The top frame of a lift-out pool filter. It closes the upper edge of the filter cloth and is what the filter's removable lid clips to.

Datum: filter centre, heights from the ground; mm.

- Four posts with tops at z 159.4 take 3.5 mm screws at (±97, ±59).
- Pleated cloth, 15 deep, stands under all four sides, outer faces at x ±105 and y ±67; it is bonded on and must be covered.
- A mouth of 179 × 103, corners of radius 8, must stay open for emptying; the lid's lip drops into it.
- Lid: underside at z 163. A foam gasket, 2 thick when free, 189 × 113 outside, goes between and needs about 30% squeeze.
- Lid hooks: one on each short side at y 0, about 16 wide, with an upward-facing catch at z 144.9 from about x 107.5 outward.
- The user lifts the full wet filter by its lid: 30 N.
- Chlorinated water; 30,000 a year.

A flat ring does most of the work. The posts set its underside at 159.4, and with 2.2 mm of thickness its top is at 161.6. That leaves 1.4 mm under the lid for a 2 mm gasket, the 30% that was asked.

The ring measures 217 × 141 mm outside and covers the cloth on all sides. It is ABS, which bonds well to the cloth and moulds flat.

The hooks catch 14.5 mm below the ring. So a tab 22 mm wide hangs from each short side, down to z 144.9, and the gasket's push keeps the hooks up against it. Lifting puts 15 N on each tab. The side bar, 19 mm wide between screws 118 mm apart, then sees about 14 MPa; alone it would bend by some 3 mm, but the bonded cloth beneath ties it down. Everything draws straight, so the mould needs no slide.

The model, in CadQuery:

```python
"""Filter rim. Caps the side media and leaves the dirt chamber open from above; the gasket holds the lid's hooks up against its two tabs."""

import math
import cadquery as cq

WALL = 2.5
TUB_WALL = 3
FINE = 0.6  # draft of ribs, bores and long walls
MID = 3.5  # A4 screws for plastics
CLEAR = {MID: 3.9}
FLOOR_Z = 24
FLOOR_TOP = FLOOR_Z + TUB_WALL
FILTER, FILTER_Z = (212, 136), (FLOOR_TOP + 3.4, 66, 163, 184)  # underside, tray rim, top plate, top
FILTER_RIM_Z = 159.4
FILTER_MOUTH = (179, 103, 8)
FILTER_WALL = 2.2
FILTER_POST = 20
CATCH_DROP = 18


def lean(height, draft):
    return abs(height) * math.tan(math.radians(draft))


CATCH_X = FILTER[0] / 2 + WALL

z = FILTER_RIM_Z
mouth = (
    cq.Workplane("XY", origin=(0, 0, z))
    .rect(*FILTER_MOUTH[:2])
    .extrude(FILTER_WALL)
    .edges("|Z")
    .fillet(FILTER_MOUTH[2])
)
screws = (
    cq.Workplane("XY", origin=(0, 0, z))
    .rect(FILTER[0] - FILTER_POST + 2, FILTER[1] - FILTER_POST + 2, forConstruction=True)
    .vertices()
    .circle(CLEAR[MID] / 2)
    .extrude(FILTER_WALL)
)
rim = (
    cq.Workplane("XY", origin=(0, 0, z))
    .rect(FILTER[0] + 2 * WALL, FILTER[1] + 2 * WALL)
    .extrude(FILTER_WALL)
    .edges("|Z")
    .fillet(6 + WALL)
    .cut(mouth)
    .cut(screws)
)

tab_z = FILTER_Z[2] - CATCH_DROP - 0.1
tab_width, tab_length = 2.9, 22
narrowing = 2 * lean(z - tab_z, FINE)
tab = (
    cq.Workplane("XY", origin=(CATCH_X - 0.1 - tab_width / 2, 0, tab_z))
    .rect(tab_width - narrowing, tab_length - narrowing)
    .workplane(offset=z - tab_z)
    .rect(tab_width, tab_length)
    .loft(ruled=True)
)

result = rim.union(tab).union(tab.mirror("YZ"))
```
